Housing for a cart's controls, in a side recess 610 wide and 300 high. Datum: middle of the back wall's outside; x rearward, y up, z toward the door.

- Frame: four M6 at x ±222, y ±95.
- Device rail: M4 studs at x -195 and 105, y 30. Devices reach z 123, wires z 170.
- Circuit board: M3 standoffs at x -185 and -35, y -33 and -123, and at (-94, -65).
- Back wall glands: eleven M16 in a grid, x 0 to 105 by 35, y -50 to -114 by 32, last place empty; two M25 at x 140 and 180, y -90.
- Door gasket seats at z 174.5. M4 door screws enter both end walls at y ±100, z 165.
- Front end wall: charging socket, two M6 at y ±14.3, z 130.
- Underside: M16 antenna at x 205, z 134.
- Dusty hall. 40 a year.

At 40 a year a moulded or drawn housing cannot pay for its tool, so the box is one blank of 2 mm DC01. It is laser-cut with its holes and folded up on all four sides. The corner seams are welded shut against dust.

It measures 496 x 276, which leaves room in the recess for a door that laps over it. The walls end at 174.5, where the gasket seats and the wiring still fits beneath.

Sheet of 2 mm is too thin for good threads. The frame and socket holes are therefore 8.7 for M6 clinch nuts, and the door holes 6 for M4 rivet nuts. Studs and standoffs are pressed into the back wall.

All cables leave through the back wall, so the door side stays free. Only the antenna passes through the underside.

CAD program (build123d, mm):

```python
"""Control box."""

from build123d import *

DOOR_RIVET_D = 6
BOX_W = 496
BOX_H = 276
BOX_T = 2
BOX_D = 174.5
DOOR_SCREW = (100, 165)
STRAP_Y = 222
STRAP_BOLT = 95
STOP_AT = (160, 70)
ANTENNA_AT = (205, 134)
CHARGE_AT = 130
CHARGE_EAR = 14.3
DIN_AT = (-45, 30)
DIN_SCREW = 150
GLAND_AT = [(35 * i, y) for y in (-50, -82, -114) for i in range(4)][:-1]
POWER_PITCH, POWER_GLAND_Y = 40, -90
BOARD_AT = (-110, -78)
BOARD_L = 160
BOARD_W = 100
BOARD_POST = (16, 13)  # it takes the push on fuses and plugs
BOARD_HOLES = [*[(i * (BOARD_L / 2 - 5), j * (BOARD_W / 2 - 5)) for i in (1, -1) for j in (1, -1)], BOARD_POST]
CLINCH_HOLE = {4: 5.4, 6: 8.7}
STANDOFF_D = 4.2
STANDING = (Align.CENTER, Align.MIN)
SIDES = (1, -1)


def corners(x, y):
    return [(i * x, j * y) for i in SIDES for j in SIDES]


def folded_section(width, leg, t, plane):
    """A sheet folded to a U, with an inside radius of one thickness."""
    with BuildSketch(plane) as sketch:
        with Locations((0, leg)):
            RectangleRounded(width, 2 * leg, 2 * t)
            RectangleRounded(width - 2 * t, 2 * leg - 2 * t, t, mode=Mode.SUBTRACT)
            Rectangle(width, 2 * leg, align=STANDING, mode=Mode.SUBTRACT)
    return sketch.sketch


def holes(spots, d, plane=Plane.XY, depth=None):
    with Locations(plane), Locations(*spots):
        Hole(d / 2, depth)


POWER_GLANDS = [(STOP_AT[0] + s * POWER_PITCH / 2, POWER_GLAND_Y) for s in SIDES]
DIN_HOLES = [(DIN_AT[0] + s * DIN_SCREW, DIN_AT[1]) for s in SIDES]
STANDOFF_AT = [(BOARD_AT[0] + x, BOARD_AT[1] + y) for x, y in BOARD_HOLES]
CHARGE_HOLES = [(s * CHARGE_EAR, CHARGE_AT) for s in SIDES]
DOOR_HOLES = [(s * DOOR_SCREW[0], DOOR_SCREW[1]) for s in SIDES]
GLAND_HOLE = 16.3


def pan(w, h, depth):
    """A sheet with all four edges folded up."""
    # The four corner seams are welded shut and ground; their beads aren't drawn
    extrude(folded_section(w, depth, BOX_T, Plane.XZ), amount=h / 2 - 2 * BOX_T, both=True)
    extrude(folded_section(h, depth, BOX_T, Plane.YZ), amount=w / 2 - 2 * BOX_T, both=True)


with BuildPart() as box:
    pan(BOX_W, BOX_H, BOX_D)
    holes(GLAND_AT, GLAND_HOLE)
    holes(POWER_GLANDS, 25.3)
    holes(corners(STRAP_Y, STRAP_BOLT), CLINCH_HOLE[6])
    holes(STANDOFF_AT, STANDOFF_D)
    holes(DIN_HOLES, 4)
    holes(DOOR_HOLES, DOOR_RIVET_D, Plane.YZ)
    holes(CHARGE_HOLES, CLINCH_HOLE[6], Plane.YZ.offset(-BOX_W / 2), 2 * BOX_T)
    holes([ANTENNA_AT], GLAND_HOLE, Plane.XZ.offset(BOX_H / 2), 2 * BOX_T)

result = box.part
```
